Two of a quadcopter's four propellers turn anticlockwise, seen from above, and this is their blade and hub.
- At 9,700 rpm it should lift 11.5 N for no more than 0.17 N m. Top speed is 9,800 rpm.
- Neighbouring motor axes are 318 mm apart, and the discs must keep at least 50 mm between them.
- It holds an aluminium nut for good, 10 mm long and 10 mm across its hexagon, threaded M6. From 5.5 to 8.5 mm above the nut's lower face the hexagon is cut to a round neck, 8 mm in diameter.
- The lower 5.5 mm of the nut stays bare for a spanner.
- Grass, dust and small knocks are normal.
- 4,000 a year, each balanced before it leaves.

At a given speed lift grows with the fourth power of diameter, so I take 254 mm, which leaves 64 mm between discs. The outer blade follows a 114 mm pitch: 18.3° at radius 55, where the chord is greatest at 22.5 mm, and 8.1° at the tip. Lift and torque remain to be measured.

A blade weighs about 4.9 g, centred some 57 mm out, and pulls about 290 N at 9,800 rpm. That pull goes round the nut's neck, where the 14 mm hub is 3 mm thick. The nut's hexagon above the neck carries the torque, under a 1.5 mm closed top. Towards the hub the blade thickens to 4.8 mm.

PA6-GF30 is stiff enough to hold the twist and tough enough for grass. Moulding gives the twisted shape at once and locks the nut in. The edges end in a 0.8 mm land, since a knife edge would not fill with glass-filled nylon.

The part in build123d (millimetres):

```python
"""Propeller CCW, drawn from the top of its hub with z up; the nut's lower face lies at z = -11.5."""

import math
from build123d import *

HUB_TOP = 49  # above the motor seat
NECK_TOP = 37.5
STUD_D = 6
PROP_D = 254  # two of each hand, on opposite arms, so that their torques cancel
HUB_D, HUB_H = 14, 6
BLADE_Z, BLADE_LAND = -3.5, 0.8  # the blades' edges end in a land
BLADE = (  # radius, leading edge, trailing edge, blade angle, thickness, droop
    (3, 5.9, 5.9, 6, 5, 0.9), (6.5, 5.4, 5.5, 11, 4.8, 0.85), (10.5, 5.1, 5.4, 16, 4.1, 0.7),  # the root swells into the hub
    (16, 5.4, 6.2, 19, 3.5, 0.7), (25, 6.4, 8.2, 22, 3.1, 1), (40, 8.6, 11.8, 21, 2.8, 1.6), (55, 9.4, 13.1, 18.3, 2.5, 1.6),
    (70, 8.8, 12.3, 14.5, 2.2, 1.3), (85, 7.2, 10.6, 12, 1.9, 0.9), (100, 5.3, 8.3, 10.3, 1.6, 0.5), (115, 3.5, 6.1, 9, 1.4, 0.2), (PROP_D / 2, 2.2, 4.7, 8.1, 1.2, 0))
CAMBER = 0.02  # share of chord, added to the section's own: 11.5 N for 0.17 N m at 9700 rpm
AEROFOIL = ((0, 0), (0.1, 0.66), (0.3, 1), (0.55, 0.85), (0.8, 0.45), (1, 0))  # share of chord, share of thickness
PROP_NUT_AF, PROP_NUT_L, PROP_NUT_LEAD = 10, 10, 0.3  # tightened to 1 N m with a spanner; drag then tightens it further
PROP_GROOVE_D, PROP_GROOVE_W = 8, 3  # the nut is round where the blades pull on the hub; the hexagon above this groove keys it
PROP_GROOVE_Z = HUB_TOP - HUB_H - NECK_TOP  # level with the hub's underside
UP = (Align.CENTER, Align.CENTER, Align.MIN)


def ring(outside, bore, height):
    with BuildPart() as part:
        with BuildSketch():
            Circle(outside / 2)
            Circle(bore / 2, mode=Mode.SUBTRACT)
        extrude(amount=height)
    return part.part


def camber_line(share, lead, trail, angle, droop):
    """The y and z of the arc that a blade's section is laid on, at a share of its chord."""
    y = lead - share * (lead + trail)
    return y, BLADE_Z - droop + y * math.tan(math.radians(angle)) + 4 * CAMBER * (lead + trail) * share * (1 - share)


def blade_section(radius, lead, trail, angle, thickness, droop, hand):
    """A cambered aerofoil across the blade; hand 1 turns anticlockwise seen from above."""
    def point(share, swell, face):
        y, z = camber_line(share, lead, trail, angle, droop)
        return radius, hand * y, z + face * (BLADE_LAND / 2 + swell * (thickness - BLADE_LAND) * (0.8 if face > 0 else 0.2))
    back, belly = ([point(*p, face) for p in AEROFOIL] for face in (1, -1))
    with BuildLine() as outline:
        Spline(*back)
        Line(back[-1], belly[-1])
        Spline(*reversed(belly))
        Line(belly[0], back[0])
    return Face(outline.wire())


def make_prop_nut():
    with BuildPart() as nut:
        with BuildSketch():
            RegularPolygon(PROP_NUT_AF / 2, 6, major_radius=False)
        extrude(amount=PROP_NUT_L)
        with Locations((0, 0, PROP_GROOVE_Z)):
            add(ring(2 * PROP_NUT_AF, PROP_GROOVE_D, PROP_GROOVE_W), mode=Mode.SUBTRACT)
        Cylinder(STUD_D / 2, PROP_NUT_L, align=UP, mode=Mode.SUBTRACT)
        chamfer(nut.edges().filter_by(GeomType.CIRCLE).sort_by(Axis.Z)[0], PROP_NUT_LEAD)
    return nut.part


def propeller_skin(hand):
    with BuildPart() as blade:
        loft([blade_section(*row, hand) for row in BLADE])
    with BuildPart() as skin:
        with BuildSketch(Plane.XZ) as hub:
            Polygon((0, -HUB_H), (HUB_D / 2 - 0.1, -HUB_H), (HUB_D / 2, BLADE_Z), (HUB_D / 2 - 0.1, 0), (0, 0), align=None)
            fillet(hub.vertices().group_by(Axis.Y)[-1].sort_by(Axis.X)[-1], 0.5)
        revolve(axis=Axis.Z.reverse())
        with PolarLocations(0, 2):
            add(blade.part)
    return skin.part


hand = 1

with BuildPart() as prop:
    add(propeller_skin(hand))
    with Locations((0, 0, NECK_TOP - HUB_TOP)):  # moulded over its nut
        add(make_prop_nut(), mode=Mode.SUBTRACT)
        Cylinder(STUD_D / 2, PROP_NUT_L, align=UP, mode=Mode.SUBTRACT)

result = prop.part
```
